- Turns with a motor's shaft and is clamped to hold it: at least 1.5 N m from 135 N of spring force.
- Datum: counterplate's face, rearward positive.
- Counterplate: flat, bore 29 mm. Armature: flat, 2.8 thick, clamps from the rear.
- Four spacers, 4.44 mm across and 5.92 long, stand between counterplate and brake body at radius 20.2. The armature's free gap must be 0.12, within 0.02.
- Hub: twelve teeth, 21 mm at the root, 23.6 at the tip, 2.7 wide at 22.3, flanks at 20°; it reaches from −6.5 to 2.5 and enters from the front. The disc slides on it, with little rock.
- Spins free at up to 6,700 rpm, in a chamber above 100 °C. 12,000 a year.

Torque grows with radius, so the rim goes as far out as the spacers allow: 35.4 mm across, 0.28 clear of them. Against the 29 mm bore the mean radius is 16.1, and 2 × 0.4 × 135 N × 16.1 mm gives 1.7 N m.

The whole disc is lining, a phenolic with aramid and mineral filler and a friction of 0.4 or more. A weighed charge is pressed and cured in a shut mould. The gap is what spacers, armature and disc leave: 5.92 − 2.8 − 0.12 = 3.00, so both faces are turned to that thickness.

On the armature's side the web lies 0.6 back, so only the rim rubs. A 27.6 mm collar reaches 2.5 through the counterplate's bore and lengthens the spline, and its coned mouth leads the hub in. The spline is broached with 0.03 on each flank, about 0.3° of rock, and 0.15 at root and tip.

The part in CadQuery (millimetres):

```python
"""Friction disc."""

import math
import cadquery as cq

DRAFT = 1.5
DISC_T, DISC_D, LINING_BORE, DISC_RELIEF, DISC_COLLAR = 3, 35.4, 29, 0.6, (27.6, 2.5)  # only the rim rubs; collar: diameter, length
SPLINE_TEETH, SPLINE_ROOT, SPLINE_TIP, SPLINE_W, SPLINE_FLANK, SPLINE_PLAY, SPLINE_ROOM = 12, 21, 23.6, 2.7, 20, 0.03, 0.15
SPLINE_LEAD_IN = 0.7


def polar(radius, angle):
    return radius * math.cos(math.radians(angle)), radius * math.sin(math.radians(angle))


def turn(x, y, angle):
    c, s = polar(1, angle)
    return x * c - y * s, x * s + y * c


def slope(angle):
    return math.tan(math.radians(angle))


def spline_corners(play=0, room=0):
    """Straight flanks, with play on each; root and tip stand further out by room."""
    pitch = (SPLINE_ROOT + SPLINE_TIP) / 4
    half = lambda x: SPLINE_W / 2 + play - (x - pitch) * slope(SPLINE_FLANK)
    root, tip = (math.sqrt((d / 2 + room) ** 2 - half(d / 2) ** 2) for d in (SPLINE_ROOT, SPLINE_TIP))
    tooth = [(root, -half(root)), (tip, -half(tip)), (tip, half(tip)), (root, half(root))]
    return [turn(x, y, 360 / SPLINE_TEETH * k) for k in range(SPLINE_TEETH) for x, y in tooth]


def friction_blank(stock):
    """A rim that rubs, a relieved web, and a collar that lengthens the spline and leads the hub in."""
    (collar, length), front, back, web = DISC_COLLAR, -stock, DISC_T + stock, DISC_T - DISC_RELIEF
    lean = lambda z: z * slope(DRAFT)
    return (
        cq.Workplane("XZ")
        .polyline([
            (0, SPLINE_LEAD_IN - length),
            (SPLINE_ROOT / 2, SPLINE_LEAD_IN - length),
            (SPLINE_TIP / 2 + 2 * SPLINE_ROOM, -length),
            (collar / 2 - lean(length), -length),
            (collar / 2 + lean(front), front),
            (DISC_D / 2 - lean(front), front),
            (DISC_D / 2 - lean(back), back),
            (LINING_BORE / 2 + stock, back),
            (LINING_BORE / 2 - DISC_RELIEF, web),
            (0, web),
        ])
        .close()
        .revolve(360, (0, 0, 0), (0, 1, 0))
    )


spline = (
    cq.Workplane("XY")
    .polyline(spline_corners(SPLINE_PLAY, SPLINE_ROOM))
    .close()
    .extrude(DISC_T, both=True)
)

friction = friction_blank(0).cut(spline)

result = friction
```
